The motor of a magnetic stirrer hangs under an 80 mm round opening in the steel roof of its case. Something must bridge that opening and hold the motor central. Sizes are in mm from the motor's axis, which is also the opening's.

- Motor: 220 g, 36 across, shaft up. On its top face are a boss 13 across and 2.5 high, and M3 threads at (±12.5, 0).
- Roof: M4 screws at (±51, 0). Its underside is flat, and bare metal where this part seats. The motor is earthed through here.
- Two of the hot plate's legs end under the roof in 7 mm washers and nuts, at (±48.5, -28). Leads and an earth nut lie beyond 44 to front and rear.
- The motor must not rock on its two roof screws.
- Make 4,000 a year.

A flat plate is enough, laser cut from 1.5 mm galvanised sheet. The zinc protects it without paint, so it also earths the motor to the bare roof.

Two screws on one line would let a narrow strip rock. I make the plate 62 mm wide in the middle, so that its four shoulders reach nearly 43 mm from the axis. They lie under the roof, almost 3 mm past the edge of the opening, and stop the rocking. Towards its ends the plate narrows to 14 mm. A full rectangle would cover the leg nuts; the sloping sides pass their washers with 6 mm to spare. The outline is the same both ways round, so it can't be fitted wrongly. Corners have a 4 mm radius.

The 13.2 mm centre hole takes the motor's boss and centres it within 0.1 mm. Strength is no concern: 2.2 N at the middle of a 102 mm span gives 56 N mm, and across the centre hole that is 56 / 18.3 = 3 MPa.

CAD program (OpenSCAD, mm):

```openscad
// Motor bracket.

$fn = 96;

CLEAR = [[3, 3.4], [4, 4.5]];  // clearance holes by thread
BRACKET_T = 1.5;
BRACKET_SCREW = 51;
BRACKET_HOLE = 13.2;
BRACKET_OUTLINE = [[58, 7], [30, 31], [-30, 31], [-58, 7], [-58, -7], [-30, -31], [30, -31], [58, -7]];
BRACKET_R = 4;
MOTOR_SCREW = 12.5;

module plan() {
    difference() {
        offset(r = BRACKET_R) offset(delta = -BRACKET_R)
            polygon(BRACKET_OUTLINE);
        circle(d = BRACKET_HOLE);
        for (screw = [[MOTOR_SCREW, 3], [BRACKET_SCREW, 4]], side = [-1, 1])
            translate([side * screw[0], 0])
                circle(d = lookup(screw[1], CLEAR));
    }
}

linear_extrude(height = BRACKET_T) plan();
```
